Bracket that hinges a recliner's leg rest to the front end of its seat rail.

- Leg rest: steel tube, 22 mm outside, 1.0 mm wall. Its axis is the datum.
- Pivot: a 6 mm pin square to the tube, its centre 30 mm below the tube's axis.
- Seat rail: also 22 mm tube, in the same plane, turning on that pin. It ends 11 mm past the pin, with a 2 mm plug head on the end.
- Motion: the rail turns through about 35 degrees in use and further when the chair is folded.
- Load: 650 N at the pin, nearly along the leg rest, when a 120 kg person perches on the seat's front.
- Outdoors, wet.
- 200,000 a year, two to a chair.

The pin stands 30 mm off the tube, so 650 N also twists the bracket with about 19 N m. It needs a firm hold on the tube and support on both sides of the rail.

A strip of 2 mm S235 is blanked and wrapped over the tube, forming two cheeks. They are 22.6 mm apart inside, which leaves the rail 0.3 mm a side. With two cheeks the pin is loaded in double shear, and the bearing pressure is 650 / (2 x 6 x 2), or 27 MPa.

The wrap runs 45 mm along the tube: 35 mm toward the foot and 10 mm the other way. Spread over that length, the twist is a pair of forces of about 430 N, which the welds carry. The cheeks taper to round ears that leave 11 mm of strip around the pin's centre. The holes are 6.4 mm, so the joint still turns after coating. The bracket is tumbled, welded on and coated with the leg rest.

The part in FreeCAD (millimetres):

```python
"""Knee bracket."""

from math import acos, atan2, cos, radians, sqrt, tan
import FreeCAD as App
import Part
from FreeCAD import Vector

TUBE = 22
PIN_HOLE = 6.4
KNEE_REACH = 30
STRIP, WRAP_R, EAR = 2, 10.3, 11
KNEE_SPAN = (-35, 10)
R = TUBE / 2
SIDES = (-1, 1)  # the cheek's edges along the tube: -1 toward the foot, 1 the other way
BRACKET_HALF = WRAP_R + 1.5 * STRIP


def bends(points, radii):
    """Each corner as the start, middle and end of its bend."""
    for before, corner, after, radius in zip(points, points[1:], points[2:], radii):
        a, b = (corner - before).normalize(), (after - corner).normalize()
        half = acos(a.dot(b)) / 2
        middle = corner + (b - a).normalize() * (radius * (1 / cos(half) - 1))
        yield corner - a * (radius * tan(half)), middle, corner + b * (radius * tan(half))


def cheek_corners(along, reach):
    """A bracket's cheek, seen along its pin: straight beside the tube, then tapering to the ear. Corners are (y, z, radius)."""
    corners = []
    for side, y in zip(SIDES, along):
        lean = atan2(reach - 5, y) - side * acos(EAR / sqrt(y * y + (reach - 5) ** 2))  # where the edge touches the ear
        corners.append([(y, -5, 3), (EAR * tan((radians(90) + lean) / 2), -reach - EAR, EAR - 0.3)][::-side])
    return corners[0] + corners[1]


def wrap(half, bottom, top, radius):
    """A long block with its two top edges along Y rounded."""
    block = Part.makeBox(2 * half, 200, top - bottom, Vector(-half, -100, bottom))
    edges = [e for e in block.Edges if e.BoundBox.ZMin > 0 and e.BoundBox.YLength > 1]
    return block.makeFillet(radius, edges)


along = KNEE_SPAN
reach = KNEE_REACH
deep = reach + EAR + 1

# The strip, wrapped over the tube
inner_half = BRACKET_HALF - STRIP
strip = wrap(BRACKET_HALF, -deep, R + STRIP, WRAP_R + STRIP)
inside = wrap(inner_half, -deep, R, WRAP_R)

# The cheeks' outline, seen along the pin
corners = cheek_corners(along, reach)
points = [Vector(-TUBE, y, z) for y, z, _ in [(along[0], TUBE, 0), *corners, (along[1], TUBE, 0)]]
outline = []
last = points[0]
for start, middle, end in bends(points, [r for _, _, r in corners]):
    outline.append(Part.LineSegment(last, start).toShape())
    outline.append(Part.Arc(start, middle, end).toShape())
    last = end
outline.append(Part.LineSegment(last, points[-1]).toShape())
outline.append(Part.LineSegment(points[-1], points[0]).toShape())
cheeks = Part.Face(Part.Wire(outline)).extrude(Vector(2 * TUBE, 0, 0))

pin = Part.makeCylinder(PIN_HOLE / 2, 2 * TUBE, Vector(-TUBE, 0, -reach), Vector(1, 0, 0))

result = strip.cut(inside).common(cheeks).cut(pin)
Part.show(result)
```
